The housing stands on a vacuum valve's bonnet, carries the air cylinder above it and encloses the moving stem; 300 are needed a year. From the stem's axis and the bonnet's top face, it picks up M5 threads at x −26.5, y ±23.5 and x 38.5, y ±22.5, clears a fixed 38 mm tube 39.5 mm tall, and meets the cylinder's plate at 70 mm with four M5 screws on a 20 mm radius; a 26 mm collar travels 25 mm above the tube, with 8 mm wide arms reaching 23.5 mm to the front, where a pointer must be seen, and 36.2 mm to the side, where two switch plates need M3 threads at x 39.4, 33 and 47 mm up. A cover over the switches needs an M4 thread at x 40, 53 mm up, and an earth wire needs an M5 thread in the column. The cylinder can pull with 3.52 kN, and the bonnet is baked at 200 °C while the cylinder must stay below 80 °C.

Heat and access shape this part more than load does. It is milled from 6061, which is light and spreads what heat arrives, and black anodised, which helps to radiate it. Anodising also insulates, so the earth screw's flat and thread are masked from it, and the earth wire meets bare metal.

The foot is hollowed 2 mm deep inside a 1 mm skirt, so it can stand on four insulating washers instead of its whole face. At 69 mm tall the housing leaves a 1 mm gap over the bonnet. The steel screws through the washers still carry heat up, more than the washers do. No sum here shows that the cylinder stays below 80 °C, so its temperature must be measured on a first valve baked at 200 °C.

A 52 mm column is bored 41 mm over the tube, 1.5 mm clear all round, and 27 mm above it for the collar. A 9 mm slot in front shows the pointer, and an 11 mm slot at the side passes the switch arm. More than 600 mm² of column is left at the slots, so 3,520 N gives under 6 MPa. An 8 mm web beside the column carries the switch plates. The front slot and the foot's hollow have corners rounded for the cutter.

The part in build123d (millimetres):

```python
"""Housing. The origin is on the stem's axis at the housing's underside, 1 mm above the bonnet's top face; the front is toward -y."""

from build123d import *

CASE_H = 282
LID_D = 60
LID_T = 12
BONNET_Z = CASE_H + LID_T
DECK_Z = BONNET_Z + LID_T
STROKE = 25
BELLOWS_L = 36
BELLOWS_Z = 304.5
TUBE_OD = 38
CAP_T = 5
CAP_Z = BELLOWS_Z + BELLOWS_L
STRIKER_Z = CAP_Z + CAP_T + 3
HEAT_GAP, FOOT_HOLLOW, SKIRT = 1, 2, 1
HOUSING_Z = DECK_Z + HEAT_GAP
HOUSING_H, COLUMN_D, FOOT_T, FOOT_X0, FOOT_X1, WEB_Y0, WEB_Y1 = 69, 52, 10, -33, 45, -17, -9
SLOT_W, SLOT_Z0, SLOT_Z1 = 9, 11, 55
FLUTE_X, FLUTE_Y, FLUTE_W, FLUTE_Z1 = 10, -20.5, 5.5, 62
TUBE_ROOM, ROD_ROOM, ARM_SLOT, ARM_SLOT_Z, LEG_SLOT, LEG_SLOT_Z, TOP_TAPPED = 40, 27, 11, 24, 24.2, 52, 15
TUBE_BORE = TUBE_OD + 3  # clears the cap's weld bead, and keeps the tube's heat off
SUNK_FEET, SUNK_DEPTH, OPEN_FEET = [(-26.5, y) for y in (-23.5, 23.5)], 4, [(38.5, y) for y in (-22.5, 22.5)]
TOP_SCREWS = [(at.position.X, at.position.Y) for at in PolarLocations(20, 4, 45)]
EARTH_A = 220
EARTH_R = 25.5
EARTH_Z = 27
SIDE_SCREW_X = 40
COVER_SCREW_Z = 52
EARTH_OUT = Vector(1, 0).rotate(Axis.Z, EARTH_A)
STRIP_T = 2
FINGER_DROP = 16
SWITCH_X = 33
SWITCH_L = 12.8
PLUNGER_H = 1.7
PRESS = 0.7
PLATE_SLOT_Z = 7.5
FINGER_Z = STRIKER_Z - FINGER_DROP - HOUSING_Z
SWITCH_Z = (FINGER_Z - PLUNGER_H + PRESS, FINGER_Z + STRIP_T + STROKE + PLUNGER_H - PRESS)
PLATE_X, PLATE_SCREWS_Z = SWITCH_X + SWITCH_L / 2, (SWITCH_Z[0] + PLATE_SLOT_Z, SWITCH_Z[1] - PLATE_SLOT_Z)
CUT, ON_FLOOR = Mode.SUBTRACT, (Align.CENTER, Align.CENTER, Align.MIN)


def disc(d, z0, z1, mode=Mode.ADD, at=((0, 0),)):
    with Locations(*[(x, y, z0) for x, y in at]):
        Cylinder(d / 2, z1 - z0, align=ON_FLOOR, mode=mode)


def block(x0, x1, y0, y1, z0, z1, mode=Mode.ADD):
    with Locations((x0, y0, z0)):
        Box(x1 - x0, y1 - y0, z1 - z0, align=Align.MIN, mode=mode)


def hole(d, at, along, depth):
    add(Solid.make_cylinder(d / 2, depth, Plane(at, z_dir=along)), mode=CUT)


def column_outline():
    with BuildSketch() as outline:
        Circle(COLUMN_D / 2)
        with Locations((0, WEB_Y0)):
            Rectangle(FOOT_X1, WEB_Y1 - WEB_Y0, align=Align.MIN)  # web that carries the switches
        fillet([v for v in outline.vertices() if v.Y < -1 and v.X < COLUMN_D / 2], 7.5)
        with PolarLocations(EARTH_R, 1, EARTH_A):
            Rectangle(2, 20, align=(Align.MIN, Align.CENTER), mode=CUT)  # flat for the earth screw
    return outline.face()


def pointer_slot():
    with BuildSketch(Plane.XZ) as slot, Locations((0, (SLOT_Z0 + SLOT_Z1) / 2)):
        RectangleRounded(SLOT_W, SLOT_Z1 - SLOT_Z0, 2.3)
    return slot.sketch.face()


def flute():
    with BuildSketch(Plane.XZ.offset(-FLUTE_Y)) as outline, Locations((FLUTE_X, SLOT_Z0)):
        RectangleRounded(FLUTE_W, FLUTE_Z1 - SLOT_Z0, 2.3, align=Align.MIN)
    return outline.sketch.face()


def foot_hollow():
    with BuildSketch() as hollow, Locations(((FOOT_X0 + FOOT_X1) / 2, 0)):
        RectangleRounded(FOOT_X1 - FOOT_X0 - 2 * SKIRT, LID_D - 2 * SKIRT, 5.5)
    return hollow.face()


def leg_slot():
    with BuildSketch(Plane.XY.offset(LEG_SLOT_Z)) as slot:
        RectangleRounded(ARM_SLOT, LEG_SLOT, 2.3, align=(Align.CENTER, Align.MAX))
    return slot.sketch.face()


with BuildPart() as housing:
    block(FOOT_X0, FOOT_X1, -LID_D / 2, LID_D / 2, 0, FOOT_T)
    extrude(column_outline(), HOUSING_H, dir=(0, 0, 1))
    extrude(foot_hollow(), FOOT_HOLLOW, dir=(0, 0, 1), mode=CUT)
    disc(TUBE_BORE, 0, TUBE_ROOM, CUT)
    disc(ROD_ROOM, 0, HOUSING_H, CUT)
    extrude([pointer_slot(), flute()], COLUMN_D / 2, dir=(0, -1, 0), mode=CUT)
    block(0, FOOT_X1, -ARM_SLOT / 2, ARM_SLOT / 2, ARM_SLOT_Z, HOUSING_H, CUT)
    extrude(leg_slot(), HOUSING_H, mode=CUT)
    disc(5.5, 0, FOOT_T, CUT, SUNK_FEET + OPEN_FEET)
    disc(9, FOOT_T - SUNK_DEPTH, FOOT_T, CUT, SUNK_FEET)
    disc(5, HOUSING_H - TOP_TAPPED, HOUSING_H, CUT, TOP_SCREWS)  # M5
    hole(4, (SIDE_SCREW_X, WEB_Y0, COVER_SCREW_Z), (0, 1, 0), WEB_Y1 - WEB_Y0)  # M4
    for z in PLATE_SCREWS_Z:
        hole(3, (PLATE_X, WEB_Y0, z), (0, 1, 0), WEB_Y1 - WEB_Y0)  # M3
    hole(5, (0, 0, EARTH_Z), EARTH_OUT, EARTH_R)  # M5; thread and flat are masked from the anodising

result = housing.part
```
